Pivot for a scissor lift: it joins two welded frames of flat arms, one inside the other, and lets them turn on each other. All positions are from the lift's centre plane, the same on both sides.

- The inner frame's arm lies from 156.5 to 166.5, the outer frame's from 170 to 180.
- Every arm has a PTFE-lined bush for a 20 mm shaft.
- Shims outside the arms end the pack at 183. Nothing may slide out sideways, yet the lift must come apart with hand tools.
- Chassis rails begin at 195.
- Load: up to 15 kN, half through each pair of arms, as the lift starts from its lowest position.
- Slow swinging motion, outdoors, no greasing.
- 160 a year.

On each side 7.5 kN passes between arms whose middles lie 13.5 apart. That bends the shaft with 101 N m, or 129 MPa in a solid 20 mm section. Hardened, ground shafting carries this easily. Its surface also suits lined bushes that get no grease, so the running diameter needs no machining.

Only the ends are worked. A circlip groove, 19 in diameter and 1.3 wide, starts 183.2 from the middle on each side, which leaves 0.6 of play over the pack, counting the 0.1 that each 1.2 mm ring can shift in its groove. The shaft ends 4 beyond, at 187.2, nearly 8 short of the rails. Chamfers of 1 mm lead it through four bushes.

Outdoors it needs protection, but zinc plating would be wrong on the running diameter. Zinc is soft and wears off in the bushes, and 8 µm of it takes an h6 shaft to as much as 20.016, while a pressed-in bush can be as narrow as 19.99. So the stock is hard-chromed shafting in 20 f7, 19.959 to 19.980, which turns freely in every bush and isn't plated afterwards. The model is drawn at the nominal 20 mm. The bare steel of the grooves and ends is painted once the circlips are on.

The model, in FreeCAD:

```python
"""Middle shaft."""

import FreeCAD as App
import Part
from FreeCAD import Vector

ARM_T = 10
OUTER_Y = 170
PIN = 20  # nominal; hard-chromed shafting in f7, 19.959 to 19.980, not plated afterwards
LIFT_LUG_T = 10
LIFT_LUG_Y = 18.5
WASHER_T = 3  # a pack of shim rings, stacked from 1 to 5 thick to suit the welded and coated frames
CIRCLIP = {12: (11.5, 1, 1.1), 15: (14.3, 1, 1.1), 20: (19, 1.2, 1.3)}  # DIN 471: groove, ring, groove width
PIN_END = 4  # shaft beyond what it holds
CHASSIS_Y = 225
DECK_Y = 290
TILT_LUG_T = 8
TILT_LUG_Y = 16.5
LEG_Y = 305
ARM_FACE = OUTER_Y + ARM_T
GRIPS = {"middle": 2 * (ARM_FACE + WASHER_T) + 0.4, "fixed": 2 * (CHASSIS_Y + WASHER_T) + 0.4, "lift": 2 * (LIFT_LUG_Y + LIFT_LUG_T + WASHER_T) + 0.4,
         "cradle": LEG_Y + ARM_T - DECK_Y + 2 * WASHER_T + 0.4, "tilt": 2 * (TILT_LUG_Y + TILT_LUG_T) + 1.5}


def groove(d, z, way):
    """The half section of a circlip groove that starts at z and runs toward way."""
    root, _, width = CIRCLIP[d]
    return [(d / 2, z), (root / 2, z), (root / 2, z + way * width), (d / 2, z + way * width)]


def pin_profile(d, grip):
    """A pin with a circlip groove at each end of its grip."""
    end, r = grip / 2 + PIN_END, d / 2
    half = [*groove(d, grip / 2, 1), (r, end - 1), (r - 1, end), (0, end)]
    return [(a, -z) for a, z in reversed(half)] + half


points = [Vector(x, 0, z) for x, z in pin_profile(PIN, GRIPS["middle"])]

profile = Part.Face(Part.makePolygon(points + points[:1]))
piece = profile.revolve(Vector(0, 0, 0), Vector(0, 0, 1), 360)

result = piece
Part.show(result)
```
